This plate carries a helicopter's mast foot and motor. Datum: mast axis (x across, y aft) and the plate's underside.

- Side plates, 144 mm apart: M4 at y −100, −62, 70; 4 × 10 mm dowels at −81, 84; all 4.5 mm up.
- Mast bearing, 32 × 7 mm, enters from below, flush; 550 N up, 1.2 kN sideways.
- Motor unit: 46 mm wide, slides in from the front, axis at y −83.1. Its plate underneath takes M4 at x ±36, 15 mm before and behind that axis.
- Gear case on top: M3 at (±48, 69), (±50, −67).
- Bulkhead below: M4 at (±35, 64.5).
- Brace in front, y −107, z 4.5: M4 at x ±29, ±49.
- Servo body 40.4 × 20 mm, lengthwise at (−28, 106), M3 on 49.5 × 10 mm.
- Cable bushes, 11.7 mm, at (±54, 100).

120 a year.

Seat, dowels and gear positions have to agree, so I mill the deck from 6061 plate and bore the mast bearing's seat with the other holes from above or below.

Thickness follows from the bearing: 7 mm of seat and a 2 mm lip over it. The lip takes the lift; 550 N over π × 32 × 2 mm² is under 3 MPa in shear. At 9 mm, the M4 threads in the edges also keep 2.5 mm of metal above and below.

A notch 46.1 mm wide runs from the front to y −62.1, so the motor unit slides out forward. The two prongs beside it carry the motor's screws and the brace's threads. Windows with 6 mm corners lighten the rest and leave ribs between mast, edges and screw holes. The rear corners are cut back, since nothing bears there. The servo hangs in its own window, 41.4 × 21 mm.

CAD program (FreeCAD, mm):

```python
"""Lower deck."""

import FreeCAD as App
import Part
from FreeCAD import Vector
import math

X, Y, Z = Vector(1, 0, 0), Vector(0, 1, 0), Vector(0, 0, 1)
SIDES = (-1, 1)  # right, left
PRESS = 0.01
DOWEL = (4, 10)
INNER, SHEET = 72, 3  # half the room between the side plates; all laminate sheet
END_TAP = 12
DECK_SCREWS = (35, 64.5)
MAST_D = 20
LOWER_T = 9
LOWER_Y = (-107, 135)
LOWER_SCREWS = (-100, -62, 70)
LOWER_DOWELS = (-81, 84)
BRACE_SCREWS = (29, 49)
BRACE_TAP = 7
MAST_BEARING = (MAST_D, 32, 7)  # 6804
MODULE = 1.25
GEAR_TEETH = 120
PINION_TEETH = 13
MOTOR_Y = -MODULE * (GEAR_TEETH + PINION_TEETH) / 2
PAN_SCREWS = [(side * x, y) for x, y in ((48, 69), (50, -67)) for side in SIDES]
MOUNT = (43, 21, 5)
MOUNT_SCREWS = (36, 15)
HOUSING_HALF = 23
SERVO_CASE = (40.4, 20)
SERVO_AXIS = 10.1
SERVO_MID = SERVO_AXIS - SERVO_CASE[0] / 2
SERVO_HOLES = [(SERVO_MID + a * 49.5 / 2, b * 5) for a in SIDES for b in SIDES]
SERVO_WINDOW = (41.4, 21, 1.6)
HORN = 17
ROD_X = -11
TAIL_SERVO_Y = 116
CABLE_HOLE = 12
CABLE_WAY = (54, 100)


def outline(points):
    """A face through corners (u, v, radius)."""
    corners = [Vector(u, v, 0) for u, v, r in points]
    arcs = []
    for i, (u, v, r) in enumerate(points):
        at = corners[i]
        back = (corners[i - 1] - at).normalize()
        ahead = (corners[(i + 1) % len(corners)] - at).normalize()
        half_angle = back.getAngle(ahead) / 2
        inward = (back + ahead).normalize()
        reach = r / math.tan(half_angle)
        middle = at + inward * (r / math.sin(half_angle) - r)
        arcs.append((at + back * reach, middle, at + ahead * reach))
    edges = []
    for i, arc in enumerate(arcs):
        edges.append(Part.Arc(*arc).toShape())
        edges.append(Part.LineSegment(arc[2], arcs[(i + 1) % len(arcs)][0]).toShape())
    return Part.Face(Part.Wire(edges))


def mirrored(half):
    """A symmetric outline from its +u half."""
    return [*half, *((-p[0], *p[1:]) for p in reversed(half) if p[0])]


def hole(at, way, d, depth):
    return Part.makeCylinder(d / 2, depth, Vector(*at), way)


def both_sides(x, v):
    return [(side * x, v) for side in SIDES]


MOUNT_HOLES = [(a * MOUNT_SCREWS[0], b * MOUNT_SCREWS[1]) for a in SIDES for b in SIDES]
TAIL_SERVO = App.Placement(Vector(ROD_X - HORN, TAIL_SERVO_Y, 0), App.Rotation(Z, 90))


def deck_edges(ys, thick):
    return [((side * INNER, y, thick / 2), X * -side) for y in ys for side in SIDES]


def window(xs, ys, r=6):
    xs = sorted(xs)
    return outline([(xs[0], ys[0], r), (xs[1], ys[0], r), (xs[1], ys[1], r), (xs[0], ys[1], r)])


def brace_screws(y, z):
    return [(side * x, y, z) for x in BRACE_SCREWS for side in SIDES]


def make_lower_deck():
    front, rear = LOWER_Y
    notch = HOUSING_HALF + 0.05  # the motor and its pinion slide out forward through the notch
    plan = mirrored([
        (notch, MOTOR_Y + MOUNT[1], 5.5),
        (notch, front, 1),
        (INNER, front, 3),
        (INNER, CABLE_WAY[1] + 6, 6),
        (44, rear, 6),
    ])
    windows = [
        window((side * a, side * b), ys)
        for side in SIDES
        for a, b, ys in (
            (22, 66, (-55, -5)),
            (22, 66, (5, 59)),
            (42, 57, (front + BRACE_TAP, -73)),
            (43, 58, (75, 90)),
        )
    ]
    windows += [window((-14, 14), (-53, -22)), window((-14, 14), (22, 60)), window((-12, 38), (69, rear - 6))]

    length, width, radius = SERVO_WINDOW
    servo = window((SERVO_MID - length / 2, SERVO_MID + length / 2), (-width / 2, width / 2), radius)
    windows.append(servo.transformed(TAIL_SERVO.toMatrix()))

    cuts = [face.extrude(Z * LOWER_T) for face in windows]
    cuts.append(hole((0, 0, 0), Z, MAST_BEARING[1] - PRESS, MAST_BEARING[2]))

    through = [((0, 0), MAST_BEARING[1] - 4)]
    through += [((x, MOTOR_Y + y), 4) for x, y in MOUNT_HOLES]
    through += [(at, 4) for at in both_sides(*DECK_SCREWS)]
    through += [(at, 3) for at in PAN_SCREWS]
    for x, y in SERVO_HOLES:
        at = TAIL_SERVO.multVec(Vector(x, y, 0))
        through.append(((at.x, at.y), 3))
    through += [(at, CABLE_HOLE) for at in both_sides(*CABLE_WAY)]
    cuts += [hole((x, y, 0), Z, d, LOWER_T) for (x, y), d in through]

    for at, way in deck_edges(LOWER_SCREWS, LOWER_T):
        cuts.append(hole(at, way, 4, END_TAP))
    for at, way in deck_edges(LOWER_DOWELS, LOWER_T):
        cuts.append(hole(at, way, DOWEL[0] - PRESS, DOWEL[1] - SHEET + 0.5))
    for at in brace_screws(front, LOWER_T / 2):
        cuts.append(hole(at, Y, 4, BRACE_TAP + 1))

    deck = outline(plan).extrude(Z * LOWER_T)
    for tool in cuts:
        deck = deck.cut(tool)
    return deck


result = make_lower_deck()
Part.show(result)
```
